Two stacks of button cells lie side by side behind a toy's battery door. This part, in the door, joins them in series. Datum: the centre of its flat seat in the door.

- Seat: 3.8 × 4.1 mm between the ribs, with a pilot hole for a 1.4 mm screw in the middle.
- Cell axes: 6.4 mm to each side. With the longest cells the end faces stand 2 mm above the seat.
- The stacks vary by 0.8 mm in length; sprung contacts at their far ends, about 1.1 N/mm, take most of that.
- Contact force: about 1 to 2 N on each cell, on its axis.
- Two ribs, 4.1 mm apart, run along both sides.
- Current: about 0.1 A at most.
- The door is opened for every change of cells, and the cells must not catch on it.
- Yearly need: 200,000.

One strip can be conductor and both springs. It is stamped from stainless spring steel 301, 0.15 mm thick and 3.6 mm wide, which leaves about 0.25 mm to the rib on each side.

The middle lies flat for 1.9 mm to each side of a 1.5 mm screw hole, as wide as its seat. From there two mirrored leaves rise, and their crests touch the cells 6.4 mm out, on the axis. Beyond the crest each tip turns down by 26 degrees, and by about 30 once the leaf is pressed, so that a cell slides over it and does not catch. Bends have a 0.6 mm inside radius, four times the thickness.

A leaf 4.5 mm long has a stiffness of 3 × 190,000 × 0.00101 / 4.5³ = 6.3 N/mm. Pressed back by 0.3 mm it gives about 1.9 N, with some 630 MPa at its root, which hard-rolled 301 bears. With the shortest cells the softer far contacts follow, and about 1 N is left.

The program draws the leaves free, with their crests 2.3 mm above the seat. A strip with its free crests at 2 mm would only touch the longest cells there, and lack the whole 0.3 mm. So the bend at each leaf's root is 27.7 degrees, 4 more than the 23.7 that would bring the crests to 2 mm.

The part in build123d (millimetres):

```python
"""Cell bridge. Joins the two stacks of cells in series. It lies on z = 0, and its leaves rise.
They are drawn free, 4 degrees steeper than the longest cells press them."""

import math
from build123d import *

CELL_X = 6.4
CELL_Y = -12.9
STRIP_T, STRIP_W, STRIP_R, LEAF_TIP, LEAF_TIP_DOWN = 0.15, 3.6, 0.6, 0.8, 30
STRIP_HOLE = 1.5
BRIDGE_Y = -14.9
BRIDGE_FLAT = 1.9
BRIDGE_FREE = 4  # the longest cells press the leaves back by so many degrees, 0.3 at the crest


def strip_face(run, start):
    """The edge view of contact strip whose middle line starts along +x: straight lengths, each followed by a bend."""
    with BuildSketch(Plane.XZ) as view:
        with BuildLine():
            ends = []
            for off in (-STRIP_T / 2, STRIP_T / 2):
                first = at = Vector(start) + Vector(0, off)
                way = 0.0
                for length, angle in run:
                    along = Vector(1, 0).rotate(Axis.Z, way)
                    at = Line(at, at + along * length) @ 1
                    if angle:
                        at = JernArc(at, along, STRIP_R + STRIP_T / 2 - math.copysign(1, angle) * off, angle) @ 1
                    way += angle
                ends.append((first, at))
            Line(ends[0][0], ends[1][0])
            Line(ends[0][1], ends[1][1])
        make_face()
    return view.sketch


def leaf_run(flat, reach, rise, free):
    """The lengths and bends of a leaf that is flat so far, and whose crest stands `reach` further on and `rise` higher once it is pressed back by `free` degrees."""
    bends, up = 2 * STRIP_R + STRIP_T, rise - 2 * STRIP_R - STRIP_T
    centres = math.hypot(reach, up)
    angle = math.degrees(math.atan2(up, reach) + math.asin(bends / centres))
    return [(flat, angle + free), (math.sqrt(centres ** 2 - bends ** 2), -angle - LEAF_TIP_DOWN), (LEAF_TIP, 0)]


BRIDGE_RUN = leaf_run(BRIDGE_FLAT, CELL_X - BRIDGE_FLAT, CELL_Y - BRIDGE_Y - STRIP_T, BRIDGE_FREE)

with BuildPart() as bridge:
    extrude(strip_face(BRIDGE_RUN, (0, STRIP_T / 2)), amount=STRIP_W / 2, both=True)
    mirror(about=Plane.YZ)
    Hole(STRIP_HOLE / 2)

result = bridge.part
```
